This cap closes one end of a dry, see-through canister in a flooded robot fish. People must be able to look in through it. Measure from the cap's outer face and axis; y is up.

- Tube: its end is 73.8 mm across for 14.5 mm. It has a groove 1.6 mm wide and 0.8 mm deep, starting 10.4 mm from the end, for half of a 1.5 mm locking cord.
- Saddle in the shell: 85.6 mm across, for a cap 19 mm long.
- A metal band, 83 mm bore and 6 mm wide, is glued round the outer rim.
- Three M8 sockets with 13.5 mm heads at (−14, −3), (0, −3) and (14, −3). Each needs an 8.2 mm hole, 7.5 mm over a flat. The middle flat faces up; the outer two lean 15° inward.
- Inside pressure 0.35 bar. Must come off for service. 60 a year.

People look through it, so it is clear acrylic, turned from rod, milled for the sockets and polished. Turning gives the seal grooves and bore one common axis.

The cap is a cup with a 74 mm bore that slides over the tube. Two grooves, 76.9 mm across, hold 2 mm O-rings. The 1.55 mm gap to the tube squeezes them by 22%.

Pressure pushes outward with 0.035 × π/4 × 73.8² = 150 N. With a 5 mm floor, a groove at 15.4 mm lies opposite the tube's own, and the cord fills both. It is fed in through a 6 mm notch in the rim.

The floor sees about 1.24 × 0.035 × 37²/5² = 2.4 MPa before the holes. Even three times that at their edges is far below acrylic's strength. The flats keep the sockets from turning. Six shallow grooves run round the outside.

CAD program (CadQuery, mm):

```python
"""Front cap."""

import math

import cadquery as cq

EDGE = 0.3                     # broken edges of turned pieces
CAP_D, CAP_L, CAP_FLOOR, CAP_BORE = 85, 19, 5, 74
BAND_W = 6
BAND_SEAT_D = 82.9
RINGS, RING_FIRST, RING_PITCH, RING_W, RING_DEPTH = 6, 7, 2, 1, 0.6
SEAL_AT, SEAL_W, SEAL_GROOVE_D = (7, 11.2), 2.7, 76.9      # squeeze 2 mm O-rings by 22%
CORD_AT = 15.4
CORD_GROOVE = 1.6
CORD_NOTCH = 6
LEAD_IN = 1
ENTRY_HOLE = 8.2
ENTRY_ACROSS = 7.5
D_CORNER = 1.6
FRONT_SOCKETS = [(-14, -3), (0, -3), (14, -3)]                     # sensor, button, charge
PLUG_LEANS = (-15, 0, 15)                                          # the front plugs point up, the outer two inward, clear of the skin


def block(x0, x1, y0, y1, z0, z1):
    return (
        cq.Workplane("XY")
        .box(x1 - x0, y1 - y0, z1 - z0, centered=False)
        .translate((x0, y0, z0))
    )


def turned(profile):
    """Revolves a profile of (radius, z) points about the z axis."""
    return profile.revolve(360, (0, 0, 0), (0, 1, 0))


def d_hole(d, across):
    """A panel cut-out with its flat toward y, which keeps a fitting from turning."""
    flat = across - d / 2
    half = math.sqrt((d / 2) ** 2 - flat ** 2)
    return (
        cq.Workplane("XY")
        .moveTo(-half, flat)
        .threePointArc((0, -d / 2), (half, flat))
        .close()
        .extrude(CAP_FLOOR)
        .edges("|Z")
        .fillet(D_CORNER)
    )


def cap_blank():
    """A cup that slides over the tube's end. Its outer face is z = 0."""
    rim, bore, seat = CAP_D / 2, CAP_BORE / 2, BAND_SEAT_D / 2
    cup = turned(cq.Workplane("XZ").polyline([
        (0, 0), (seat - LEAD_IN / 2, 0), (seat, LEAD_IN / 2), (seat, BAND_W), (rim, BAND_W), (rim, CAP_L - EDGE), (rim - EDGE, CAP_L),
        (bore + LEAD_IN / 2, CAP_L), (bore, CAP_L - LEAD_IN), (bore, CAP_FLOOR), (0, CAP_FLOOR)]).close())
    rings = turned(
        cq.Workplane("XZ")
        .pushPoints([(rim - RING_DEPTH, RING_FIRST + k * RING_PITCH) for k in range(RINGS)])
        .rect(2, RING_W, centered=False)
    )
    seals = turned(
        cq.Workplane("XZ")
        .pushPoints([(bore - 1, z) for z in SEAL_AT])
        .rect(SEAL_GROOVE_D / 2 - bore + 1, SEAL_W, centered=False)
    )
    cord = turned(
        cq.Workplane("XZ")
        .pushPoints([(bore - 1, CORD_AT)])
        .rect(CORD_GROOVE / 2 + 1, CORD_GROOVE, centered=False)
    )
    notch = block(-CORD_NOTCH / 2, CORD_NOTCH / 2, bore - 1, rim + 1, CORD_AT, CAP_L)      # the cord is fed in here
    return cup.cut(rings).cut(seals).cut(cord).cut(notch)


cap = cap_blank()
for (x, y), angle in zip(FRONT_SOCKETS, PLUG_LEANS):
    port = d_hole(ENTRY_HOLE, ENTRY_ACROSS).rotate((0, 0, 0), (0, 0, 1), angle)
    cap = cap.cut(port.translate((x, y, 0)))

result = cap
```
